- Main plate of a robot's carton clamp. Every kilogram it weighs comes off the payload.
- Datum: tool axis; x is the jaw's travel.
- Above: column with a 125 mm spigot, six M12 on a 200 mm circle and a 12 mm pin. Stiffening bars 12 mm wide at y ±200. Cylinder brackets at x 187.5, y ±310, three M8 each.
- Below: two rails at y ±200, x −30 to 330, M6 every 60 mm. Fixed jaw's bar: eight M10 at x −320, y ±30, ±170, ±230, ±330.
- Two lugs 25 mm wide pass through at y ±310 and sweep x 204 to 365.
- Side arms hang by M8 screws from end faces at x ±380.
- Edges also carry a sensor strip and an air regulator; the valves' bracket stands above at y −312.
- Two hose bridges stand above, each on two M6 90 mm apart: one along y, centred at x −346, y −130, and one along x, centred at x 280, y 0.
- Load: 3,360 N of clamping, up to 395 mm below the plate.
- 600 a year.

The faces at x ±380 and the outer lugs ask for a plate of 760 × 740 mm. It is 20 mm thick, so that an M8 thread in its edge keeps 6 mm of metal on each side. Solid, it would weigh 30 kg.

So I mill twenty pockets from above, 17.5 mm deep, which take out about 17 kg and leave a 2.5 mm floor. The ribs between them follow the loads: 16 mm along each rail, 21 mm under the cylinder brackets and at least 37 mm over the fixed jaw's bar. The underside stays flat for the rails.

Outline and lug slots are laser cut from 6061-T6 plate; the slots leave 4 mm beside each lug. The 125 mm pilot is bored in the same set-up as the pockets. Edges are chamfered 0.5 mm, and the plate is left bare.

The part in build123d (millimetres):

```python
"""Gripper deck."""

import math
from collections import namedtuple
from build123d import *

DRAFT = 1.5
STOCK = 3
LEAD = 1
EDGE = 0.5
PITCH = {3: 0.5, 4: 0.7, 5: 0.8, 6: 1, 8: 1.25, 10: 1.5, 12: 1.75, 16: 2, 20: 2.5, 24: 3}
CLEAR = {3: 3.4, 4: 4.5, 5: 5.5, 6: 6.6, 8: 9, 10: 11, 12: 13.5, 16: 17.5, 20: 22, 24: 28}
TOOL_CIRCLE, TOOL_PILOT, TOOL_PIN = 200, 125, 12  # ISO 9409-1-200-6-M12
GRIP_DECK = (760, 740, 20)
DECK_FLOOR = 2.5
JAW_T = 8
FIXED_JAW_X = -300
JAW_TRAVEL = (-120, 5)
BAR_SCREW_X, BAR_SCREW_Y = 12, (-330, -230, -170, -30, 30, 170, 230, 330)
RAIL_X = 150
RAIL_Y = 200
RAIL_PITCH = 60
CYLINDER_X = 180
CYLINDER_Y = 310
CYLINDER_BRACKET = (90, 125, 15)
DRIVE_LUG = (25, 180, 20)
DRIVE_LUG_X = 340
LUG_KNEE = 16
HANGER_SCREW_Y = (-105, 165)
SWING_PIVOT = (250, -300)
VALVE_Y = -362
VALVE_AT = (5, -20)
SENSOR_X = -226
REGULATOR_Y = 0


def ring(diameter, count, start=0.0, at=(0, 0)):
    """Points on a pitch circle."""
    turns = [math.radians(start + 360 * k / count) for k in range(count)]
    return [(at[0] + diameter / 2 * math.cos(a), at[1] + diameter / 2 * math.sin(a)) for a in turns]


def grid(xs, ys):
    return [(x, y) for x in xs for y in ys]


def both(size):
    return -size, size


def face_x(x, side, y=0, z=0):
    return Plane((x, y, z), (0, 1, 0), (side, 0, 0))


def face_y(y, side, x=0, z=0):
    return Plane((x, y, z), (1, 0, 0), (0, side, 0))


def face_z(z, side=1, x=0, y=0):
    return Plane((x, y, z), (1, 0, 0), (0, 0, side))


def belt(wheels, inset=0.0):
    """The outline of a belt laid anticlockwise round wheels (x, y, radius); a negative radius is a hollow."""
    wheels = [(Vector(x, y), r - inset) for x, y, r in wheels]
    ways = [math.atan2((b - a).Y, (b - a).X) - math.acos((ra - rb) / (b - a).length) for (a, ra), (b, rb) in zip(wheels, wheels[1:] + wheels[:1])]
    edges = []
    for k, wheel in enumerate(wheels):
        def on(angle, wheel=wheel):
            return wheel[0] + Vector(math.cos(angle), math.sin(angle)) * wheel[1]
        wrap = (ways[k] - ways[k - 1]) % math.tau - (math.tau if wheel[1] < 0 else 0)
        edges += [Edge.make_three_point_arc(on(ways[k - 1]), on(ways[k - 1] + wrap / 2), on(ways[k])), Edge.make_line(on(ways[k]), on(ways[k], wheels[(k + 1) % len(wheels)]))]
    return Wire(edges)


def corners(points):
    """The wheels that round the corners (x, y, radius) of an anticlockwise polygon."""
    wheels = []
    for before, (x, y, r), after in zip(points[-1:] + points, points, points[1:] + points[:1]):
        a, b = (Vector(p[0] - x, p[1] - y).normalized() for p in (before, after))
        centre = Vector(x, y) + (a + b).normalized() * (r / math.sin(math.radians(a.get_angle(b)) / 2))
        wheels.append((centre.X, centre.Y, r if b.cross(a).Z > 0 else -r))
    return wheels


def oblong(x0, x1, y0, y1, r):
    return corners([(x0, y0, r), (x1, y0, r), (x1, y1, r), (x0, y1, r)])


def slab(wheels, low, high, parting=None, edges=(0, 0), along="y", draft=DRAFT):
    """An outline drawn out along y (outline in x, z) or z, drafted away from the parting, with rounded end edges."""
    def level(h):
        inset = 0 if parting is None else abs(h - parting) * math.tan(math.radians(draft))
        wire = belt(wheels, inset) if len(wheels) > 1 else Wire.make_circle(wheels[0][2] - inset, Plane(wheels[0][:2]))
        return (Plane.XZ.offset(-h) if along == "y" else Plane.XY.offset(h)) * wire
    axis = Axis.Y if along == "y" else Axis.Z
    if parting is None:
        body = Solid.extrude(Face(level(low)), axis.direction * (high - low))
    else:
        body = Solid.make_loft([level(h) for h in sorted({low, min(max(parting, low), high), high})], ruled=True)
    for end, radius in zip((0, -1), edges):
        if radius:
            body = body.fillet(radius, body.faces().sort_by(axis)[end].edges())
    return body


def rims(piece, z, longer_than=150):
    """The outlines and the large openings of the faces at a height, longest first."""
    faces = piece.faces().filter_by(Plane.XY).filter_by_position(Axis.Z, z - 0.01, z + 0.01)
    return sorted((wire for face in faces for wire in face.wires() if wire.length > longer_than), key=lambda wire: -round(wire.length))


def spun(profile, plane=Plane.XY):
    """A solid of revolution about the plane's normal, from points (radius, height) or (radius, height, fillet)."""
    face = Face(Wire.make_polygon([(p[0], 0, p[1]) for p in profile]))
    for r, h, radius in (p for p in profile if len(p) == 3):
        face = face.fillet_2d(radius, [face.vertices().sort_by_distance((r, 0, h))[0]])
    return plane * Solid.revolve(face, 360, Axis.Z)


Facing = namedtuple("Facing", "plane d hole stock", defaults=(0, STOCK + 1))  # a flat ring, from a cored hole out to d
Bore = namedtuple("Bore", "plane d depth rough lead", defaults=(0, LEAD))  # rough: the hole that is there before
Groove = namedtuple("Groove", "plane d width bore")
Pocket = namedtuple("Pocket", "plane x y radius depth")  # a rectangle between two x and two y, with round corners
Flank = namedtuple("Flank", "plane length depth stock", defaults=(STOCK + 1,))  # a flat that the side of the mill cuts: along the plane's x, with the stock on its +y
Holes = namedtuple("Holes", "plane points d depth kind head", defaults=("clear", None))  # clear, ream, tap, tap through or fine tap through; head: counterbore d, height above the plane


def ream_stock(d):
    return 0.2 if d <= 13 else 0.5


def drilled_depth(holes):
    """How deep the drill's full diameter goes."""
    return holes.depth + (3 * PITCH[holes.d] if "tap" in holes.kind else 2 if holes.kind == "ream" else 0)


def cuts(features):
    """The solids that machined features take away."""
    solids = []
    for f in features:
        r = getattr(f, "d", 0) / 2
        if isinstance(f, Pocket):
            solids.append(f.plane * slab(oblong(*f.x, *f.y, f.radius), -f.depth, 0, along="z"))
        elif isinstance(f, Flank):
            solids.append(f.plane * Pos(-f.length / 2, 0, -f.depth) * Solid.make_box(f.length, f.stock, f.depth))
        elif isinstance(f, Facing):
            solids.append(Solid.make_cylinder(r, f.stock, f.plane))
        elif isinstance(f, Bore):
            mouth = [(r, -f.lead), (r + f.lead, 0)] if f.lead else [(r, 0)]
            solids.append(spun([(0, 0), (0, -f.depth), (r, -f.depth), *mouth], f.plane))
        elif isinstance(f, Groove):
            solids.append(Solid.make_cylinder(r, f.width, f.plane))
        else:
            core, deep = r - (PITCH[f.d] if f.kind == "tap" else ream_stock(f.d)) / 2, drilled_depth(f)
            bottom = [(core, -f.depth) if f.kind == "tap" else (r, -deep), (core, -deep), (0, -deep - 0.6 * core)] if f.kind in ("tap", "ream") else [(0, -f.depth)]
            top = [(0, f.head[1]), (f.head[0] / 2, f.head[1]), (f.head[0] / 2, 0)] if f.head else [(0, 0)]
            hole = spun([*top, (r, 0), (r, -f.depth), *bottom])
            solids += [f.plane * Pos(*p) * hole for p in f.points]
    return solids


CENTRE = [(0, 0)]
BRIDGE_HOLES = 90
TOOL_SCREWS = ring(TOOL_CIRCLE, 6, 30)


def plate(wheels, thickness, holes=(), windows=(), machined=()):
    """A flat piece on z = 0: its outline, round holes (diameter, points), windows, and what is machined afterwards."""
    with BuildPart() as piece:
        with BuildSketch():
            add(Face(belt(wheels) if len(wheels) > 1 else Wire.make_circle(wheels[0][2])))
            for d, points in holes:
                with Locations(*points):
                    Circle(d / 2, mode=Mode.SUBTRACT)
            for window in windows:
                add(Face(belt(window)), mode=Mode.SUBTRACT)
        extrude(amount=thickness)
        if machined:
            add(cuts(machined), mode=Mode.SUBTRACT)
    return piece.part


def panel(size, radius, lap=0, at=(0, 0)):
    x, y = (s / 2 + lap for s in size[:2])
    return oblong(at[0] - x, at[0] + x, at[1] - y, at[1] + y, radius)


def moved(points, at):
    return [(x + at[0], y + at[1]) for x, y in points]


SENSOR_PLATE_SCREWS = grid(both(12), [0])
VALVE_FOOT_SCREWS = grid([50], both(80))
FIXED_BAR_X = FIXED_JAW_X - JAW_T
BRACKET_FOOT = (-17, 0, 17)
RAIL_SCREWS = grid([RAIL_PITCH * (k - 2.5) for k in range(6)], [0])
DECK_BRACKET_HOLES = grid([CYLINDER_X + CYLINDER_BRACKET[2] / 2], [y + dy for y in both(CYLINDER_Y) for dy in BRACKET_FOOT])
STIFFENER_SCREWS = grid((-285, -245, -205, -130, -60), [0])  # beside those of the rail, which go into it too
RAIL_HOLES, STIFFENER_HOLES = (Holes(face_z(0, -1), [p for y in both(RAIL_Y) for p in moved(row, (x, y))], CLEAR[6], GRIP_DECK[2]) for row, x in ((RAIL_SCREWS, RAIL_X), (STIFFENER_SCREWS, 0)))
VALVE_TAPS = Holes(face_z(GRIP_DECK[2]), [(VALVE_AT[0] + y, VALVE_Y + x) for x, y in VALVE_FOOT_SCREWS], 8, GRIP_DECK[2], "tap through")
HANGER_TAPS = [Holes(face_x(side * GRIP_DECK[0] / 2, side, 0, GRIP_DECK[2] / 2), [(end * (SWING_PIVOT[0] - y), 0) for end in (-1, 1) for y in HANGER_SCREW_Y], 8, 20, "tap") for side in (-1, 1)]
REGULATOR_TAPS = Holes(face_x(-GRIP_DECK[0] / 2, -1, REGULATOR_Y, GRIP_DECK[2] / 2), grid(both(42), [0]), 6, 14, "tap")
SENSOR_TAPS = Holes(face_y(-GRIP_DECK[1] / 2, -1, SENSOR_X, GRIP_DECK[2] / 2), SENSOR_PLATE_SCREWS, 6, 14, "tap")
HOSE_BRIDGE_TAPS = [Holes(Plane((x, y, GRIP_DECK[2]), way, (0, 0, 1)), grid(both(BRIDGE_HOLES / 2), [0]), 6, GRIP_DECK[2], "tap through") for x, y, way in ((-346, -130, (0, 1, 0)), (280, 0, (1, 0, 0)))]
DECK_HOLES = [Holes(face_z(GRIP_DECK[2]), grid([FIXED_BAR_X - BAR_SCREW_X], BAR_SCREW_Y), CLEAR[10], GRIP_DECK[2]), Holes(face_z(GRIP_DECK[2]), DECK_BRACKET_HOLES, CLEAR[8], GRIP_DECK[2]),
              RAIL_HOLES, STIFFENER_HOLES, *HOSE_BRIDGE_TAPS, VALVE_TAPS, *HANGER_TAPS, REGULATOR_TAPS, SENSOR_TAPS, Holes(face_z(GRIP_DECK[2]), ring(TOOL_CIRCLE, 1), TOOL_PIN, GRIP_DECK[2], "ream")]
DECK_PILOT = Bore(face_z(GRIP_DECK[2]), TOOL_PILOT, GRIP_DECK[2] + 0.5, TOOL_PILOT - 2 * STOCK)
DECK_BAYS = [((-309, -120), (7, 192)), ((120, 352), (7, 192)), ((-104, -8), (120, 192)), ((8, 104), (120, 192)),
             ((-376, -346), (208, 342)), ((-309, -84), (208, 348)), ((-66, 76), (208, 362)), ((94, 177), (208, 362)), ((198, 370), (208, 283)), ((198, 350), (335, 365))]  # x and y, on each side
DECK_POCKETS = [Pocket(face_z(GRIP_DECK[2]), x, sorted(side * v for v in y), 12, GRIP_DECK[2] - DECK_FLOOR) for side in (-1, 1) for x, y in DECK_BAYS]


def deck_blank():
    slots = [oblong(DRIVE_LUG_X + JAW_TRAVEL[0] - LUG_KNEE - 1, DRIVE_LUG_X + DRIVE_LUG[2] + JAW_TRAVEL[1] + 3, y - DRIVE_LUG[0] / 2 - 4, y + DRIVE_LUG[0] / 2 + 4, 4) for y in both(CYLINDER_Y)]
    return plate(panel(GRIP_DECK, 4), GRIP_DECK[2], [(DECK_PILOT.rough, CENTRE), (CLEAR[12], TOOL_SCREWS)], slots, DECK_HOLES)


def deck_pocketed():
    with BuildPart() as deck:
        add(deck_blank())
        add(cuts([DECK_PILOT, *DECK_POCKETS]), mode=Mode.SUBTRACT)
    return deck.part


def deck_rims(deck, z):
    """The outline, the slots and the pockets; the round pilot has its lead-in."""
    return [rim for rim in rims(deck, z) if len(rim.edges()) > 2]


def on(frame, plane):
    return frame * plane.location


with BuildPart() as deck:
    add(deck_pocketed())
    chamfer([edge for z in (0, GRIP_DECK[2]) for rim in deck_rims(deck.part, z) for edge in rim.edges()], EDGE)

result = deck.part
```
